- Upright of a welded unloading table, on the side away from the operator.
- It stands on a sill whose top is 170 mm above the floor, and carries a rail whose underside is at 1,025 mm. Sill and rail are 50 mm wide.
- A cover sheet lies flat against the outer sides of sill and rail.
- Side rails join some posts between 560 and 610 mm above the floor and bring up to 1 kN down.
- The post at the table's end also takes an end cover, with M4 screws at 230 and 610 mm above the floor.
- Cut tubes land on the table; scale and dust all round.
- Five per table, 600 a year.

Five posts on each of 120 tables should be one part, so every post has the threads that only the end one uses.

The post is sawn from S235 box section of 50 x 50 x 4 mm, with square ends, to 1,025 - 170 = 855 mm. At 50 mm wide it is flush with sill and rail, so the cover sheet lies flat and the welds run along matching edges.

Load does not set the section: 1 kN on about 695 mm² is 1.4 MPa. The 4 mm wall does matter for the M4 threads, as it holds more than five turns without an insert. They lie 60 and 440 mm from the lower end. On two posts, the third and fourth from the end cover, a side rail is welded to the side that faces the table's end. If their threads faced that way too, the rail's top edge, at 610 mm above the floor, would run across the middle of the unused upper thread, and the weld would meet an open hole. Those two are turned a quarter before welding, so that their threads face the cover sheet and the side rails meet plain faces. The section is square, so they fit sill and rail as before. As all five posts are alike, the table's welding drawing has to mark the two. The table's model doesn't show this turn yet. The posts are painted with the welded table.

CAD program (build123d, mm):

```python
"""Far post, drawn lying along x: x = 0 is its lower end, 170 above the floor, and the threads are in its -z side."""

from build123d import *

SKIRT_Z = 120
TABLE_TUBE = (50, 50, 4)
LEDGE_Z = 720
TOP_T = 3
TABLE_RAILS_Z = (SKIRT_Z + 25, LEDGE_Z - TOP_T - 25, 1050)  # sills, near rail, far rail
END_HOLES = (60, 440)
CENTRE = [(0, 0)]
CUT = Mode.SUBTRACT


def both(half):
    return -half, half


def drum(d, span, at=CENTRE, plane=Plane.XY, mode=Mode.ADD):
    """Cylinders at the points of a plane, between two levels along its normal."""
    with Locations(*[plane.location * Pos(u, v, sum(span) / 2) for u, v in at]):
        Cylinder(d / 2, abs(span[1] - span[0]), mode=mode)


def holes(at, d, span, plane=Plane.XY):
    drum(d, span, at, plane, CUT)


def prism(corners, span, plane=Plane.XY, r=0, mode=Mode.ADD):
    """A polygon of a plane, its corners rounded by r, between two levels."""
    with BuildSketch(plane.offset(span[0])) as outline:
        Polygon(*corners, align=None)
        if r:
            fillet(outline.vertices(), r)
    extrude(outline.sketch, span[1] - span[0], dir=plane.z_dir, mode=mode)


def panel(us, vs, span, plane=Plane.XY, r=0, mode=Mode.ADD):
    prism([(us[0], vs[0]), (us[1], vs[0]), (us[1], vs[1]), (us[0], vs[1])], span, plane, r, mode)


def box_tube(section, length):
    """Cold-formed box section along x."""
    w, h, wall = section
    panel(both(w / 2), both(h / 2), (0, length), Plane.YZ, 2 * wall)
    panel(both(w / 2 - wall), both(h / 2 - wall), (0, length), Plane.YZ, wall, CUT)


length = TABLE_RAILS_Z[2] - TABLE_RAILS_Z[0] - TABLE_TUBE[1]
side = ()
top = ()
under = [(x, 0) for x in END_HOLES]  # face the table's end; on two posts the cover sheet, clear of the side rails' welds

with BuildPart() as part:
    box_tube(TABLE_TUBE, length)
    for points, span, plane in ((side, (0, 30), Plane.XZ), (top, (0, 30), Plane.XY), (under, (-30, 0), Plane.XY)):
        if points:
            holes(points, 4, span, plane)

result = part.part
```
